Two joints of a robot arm end their travel against cast stops. Between the metal faces goes a cushion, the same one in three places.
- Seats: flat painted faces, at least 52 by 27 mm, two on an aluminium lug and one on an iron ledge.
- The opposing metal face arrives flat and parallel. Contact should begin when the two faces are 6 mm apart. On the ledge, which stops the larger joint, only about 43 by 17 mm of that face bears flat on the cushion.
- The seats can't be drilled.
- Worst load: 34 kN, if the larger joint drives into its stop at full motor torque. Normally the arm only creeps on to it during setting up.
- Grease, coolant and dust.
- 4,500 a year, three to a robot, plus spares that a fitter can change.

Contact at 6 mm sets the thickness, so I start from 6 mm rubber strip. NBR stands grease and coolant. A steel-rule die cuts plain rectangles from it, which suits 4,500 a year with hardly any tooling.

Each pad is 46 by 22 mm with 2 mm corners. That fills most of the smallest seat and keeps clear of the castings' rounded edges. It has no holes and is glued on, since the seats can't be drilled; a fitter scrapes the old one off.

Area is the limit. The pad has 1,012 mm², but on the ledge the metal bears flat on only about 43 by 17 mm of it, or 730 mm². There the worst load presses with 47 MPa, far more than rubber can spring back from at this thickness. The pad softens a slow touch. In a crash at full torque it is crushed and the castings carry the load through it, so it has to be replaced afterwards.

CAD program (build123d, mm):

```python
"""Stop pad."""

import math
from collections import namedtuple
from build123d import *

def polar(r, angle, centre=(0, 0)):
    return centre[0] + r * math.cos(math.radians(angle)), centre[1] + r * math.sin(math.radians(angle))


def grid(us, vs):
    return [(u, v) for u in us for v in vs]


def rect(u0, u1, v0, v1, r=0):
    return [(u0, v0, r), (u1, v0, r), (u1, v1, r), (u0, v1, r)]


def square(side, centre=(0, 0), r=0):
    return rect(centre[0] - side / 2, centre[0] + side / 2, centre[1] - side / 2, centre[1] + side / 2, r)


def bow(r, first, last, centre=(0, 0)):
    """The corners whose roundings make one arc."""
    count = math.ceil(abs(last - first) / 125)
    step = (last - first) / count
    return [(*polar(r / math.cos(math.radians(step / 2)), first + step * (k + 0.5), centre), r) for k in range(count)]


def mirrored(half):
    return [*half, *((-u, v, r) for u, v, r in reversed(half))]


def quartered(quarter):
    return mirrored([*((u, -v, r) for u, v, r in reversed(quarter)), *quarter])


ARM_LENGTH = 870
J3_AT = (0, ARM_LENGTH)
FOAM = 3
PANEL_HEIGHT, PANEL_THICK, SHEET = 88, 4, 3
PANEL, PANEL_WINDOW = rect(-160, 160, -72, 72, 8), rect(-146, 146, 34, 142, 10)
PANEL_SCREWS = grid((-150, -50, 50, 150), (-63, 63))
HATCH, HATCH_WINDOW = rect(-110, 110, -72, 72, 8), rect(-90, 90, 34, 142, 10)
HATCH_SCREWS = grid((-100, 100), (-63, 63))
Inlet = namedtuple("Inlet", "at length")  # Han B bulkhead housings, by the length of their cut-out; two sizes, so the cables cannot be swapped
BASE_SOCKETS = {"Power socket": Inlet((-76, 34), 112), "Signal socket": Inlet((-95, -31), 65)}
BATTERY_AT = (94, 0)
BOARD_AT = (13, -18)
BOARD_SCREWS = grid((-33, 33), (-29, 29))
BASE_AIR_AT = (27, 38)
TOWER_PLATE = [(46, 432, 4), (121, 432, 4), (121, 554, 6), (86, 556, 4), (46, 488, 4)]
TOWER_SCREWS, TOWER_WINDOW = [(110, 544), (112, 441), (56, 446)], (86, 486)
TUNNEL_LID, TUNNEL_SCREWS = rect(26, 112, -220, -92, 5), grid((35, 103), (-210, -101))
LOWER_COVER, LOWER_COVER_SCREWS = rect(-73, 73, 108, 252, 6), grid((-62, 62), (119, 241))
UPPER_COVER = [(80, 734, 4), (108, 788, 6), *bow(108, 0, 180, J3_AT), (-108, 788, 6), (-80, 734, 4)]
UPPER_COVER_SCREWS = [(side * x, z) for side in (-1, 1) for x, z in ((65, 745), (98, 808), (89, 903), (32, 962))]
COVER_PLUG = (66, 897)
USER_PANEL, USER_SCREWS = rect(-57, 134, -68, 42, 5), grid((-47, 41, 126), (-57, 32))
TOOL_SOCKET_AT, TOOL_AIR_AT = (10, 2), (-26, -32)
REAR_PLATE, REAR_SCREWS = rect(-34, 34, 6, 170, 5), grid((-22, 22), (14, 162))
PAD = rect(0, 46, 0, 22, 2)
KEEPER_SCREWS = grid((-66, 66), (-34, 34))
KEEPER_THICK = 4
BRIDGE = 18  # half of the cover between the jaws
KEEPER = quartered([(BRIDGE, 17.5, 1), (111, 17.5, 1), (111, 29, 2), (98, 43, 2)])
UNIT = {"X": Vector(1, 0, 0), "Y": Vector(0, 1, 0), "Z": Vector(0, 0, 1)}
ACROSS = {"X": "YZ", "Y": "XZ", "Z": "XY"}
CUT = Mode.SUBTRACT
HERE = Location()


def sign(way):
    return -1 if way[0] == "-" else 1


def heading(way):
    return UNIT[way[-1]] * sign(way)


def spot(way, level, u=0, v=0):
    first, second = ACROSS[way[-1]]
    return UNIT[way[-1]] * level + UNIT[first] * u + UNIT[second] * v


def stand(way, level, at=(0, 0), turn=0):
    """The place whose z points that way."""
    return Plane(spot(way, level, *at), UNIT[ACROSS[way[-1]][0]], heading(way)).location * Rot(0, 0, turn)


def roundings(corners):
    """Each corner as the points where its rounding starts, is half way and ends."""
    points = [Vector(u, v) for u, v, _ in corners]
    for k, (p, (_, _, r)) in enumerate(zip(points, corners)):
        back, on = (points[k - 1] - p).normalized(), (points[(k + 1) % len(points)] - p).normalized()
        half = math.acos(back.dot(on)) / 2
        yield p + back * (r / math.tan(half)), p + (back + on).normalized() * (r / math.sin(half) - r), p + on * (r / math.tan(half))


def outline(corners):
    area = sum(a[0] * b[1] - a[1] * b[0] for a, b in zip(corners, corners[1:] + corners[:1]))
    arcs = list(roundings(corners if area > 0 else corners[::-1]))
    with BuildSketch() as sketch:
        with BuildLine():
            for (start, middle, end), following in zip(arcs, arcs[1:] + arcs[:1]):
                if start != end:
                    ThreePointArc(start, middle, end)
                if end != following[0]:
                    Line(end, following[0])
        make_face()
    return sketch.sketch


def pad(axis, corners, start, end, draft=0, edge=0, mode=Mode.ADD, frame=HERE):
    """Extrudes an outline from start to end, narrowing by draft, with the far edge rounded."""
    plane = Plane(stand(("+" if end > start else "-") + axis[-1], start))
    flip = round(plane.y_dir.dot(UNIT[ACROSS[axis[-1]][1]]))
    with BuildPart() as feature:
        extrude(outline([(u, v * flip, r) for u, v, r in corners]), abs(end - start), taper=draft)
        if edge:
            fillet(feature.faces().sort_by(Axis.Z)[-1].edges(), edge)
    add(frame * plane.location * feature.part, mode=mode)


def rods(axis, d, start, end, places=((0, 0),), mode=Mode.ADD):
    with Locations(*(stand("+" + axis, (start + end) / 2, at) for at in places)):
        Cylinder(d / 2, abs(end - start), mode=mode)


def about(centre, places):
    return [(centre[0] + u, centre[1] + v) for u, v in places]


Plate = namedtuple("Plate", "corners thick holes windows", defaults=((),))
PLATES = {
    "Connector panel": Plate(PANEL, PANEL_THICK, [(6.6, PANEL_SCREWS), (4.2, about(BOARD_AT, BOARD_SCREWS)), (14.5, [BASE_AIR_AT])],
                             [*(rect(u - length / 2, u + length / 2, v - 17.5, v + 17.5, 3) for (u, v), length in BASE_SOCKETS.values()), square(77, BATTERY_AT, 4)]),
    "Front hatch": Plate(HATCH, SHEET, [(6.6, HATCH_SCREWS)]),
    "Tower plate": Plate(TOWER_PLATE, SHEET, [(6.6, TOWER_SCREWS)]),
    "Tunnel lid": Plate(TUNNEL_LID, SHEET, [(6.6, TUNNEL_SCREWS)]),
    "Lower cover": Plate(LOWER_COVER, SHEET, [(6.6, LOWER_COVER_SCREWS)]),
    "Upper cover": Plate(UPPER_COVER, SHEET, [(6.6, UPPER_COVER_SCREWS), (14, [COVER_PLUG])]),
    "User panel": Plate(USER_PANEL, SHEET, [(6.6, USER_SCREWS), (24.5, [TOOL_SOCKET_AT]), (14.5, [TOOL_AIR_AT])]),
    "Rear plate": Plate(REAR_PLATE, SHEET, [(5.5, REAR_SCREWS)]),
    "Jaw keeper": Plate(KEEPER, KEEPER_THICK, [(6.6, KEEPER_SCREWS)]),
    "Stop pad": Plate(PAD, 6, []),
    "Panel gasket": Plate(PANEL, FOAM, [(6.6, PANEL_SCREWS)], [[(u, v - PANEL_HEIGHT, r) for u, v, r in PANEL_WINDOW]]),
    "Hatch gasket": Plate(HATCH, FOAM, [(6.6, HATCH_SCREWS)], [[(u, v - PANEL_HEIGHT, r) for u, v, r in HATCH_WINDOW]]),
    "Tower gasket": Plate(TOWER_PLATE, FOAM, [(6.6, TOWER_SCREWS), (44, [TOWER_WINDOW])]),
    "Rear gasket": Plate(REAR_PLATE, FOAM, [(5.5, REAR_SCREWS)], [rect(-20, 20, 26, 150, 8)]),
}
name = "Stop pad"

spec = PLATES[name]
with BuildPart() as piece:
    pad("Z", spec.corners, 0, spec.thick)
    for d, places in spec.holes:
        rods("Z", d, 0, spec.thick, places, CUT)
    for window in spec.windows:
        pad("Z", window, 0, spec.thick, mode=CUT)

result = piece.part
```
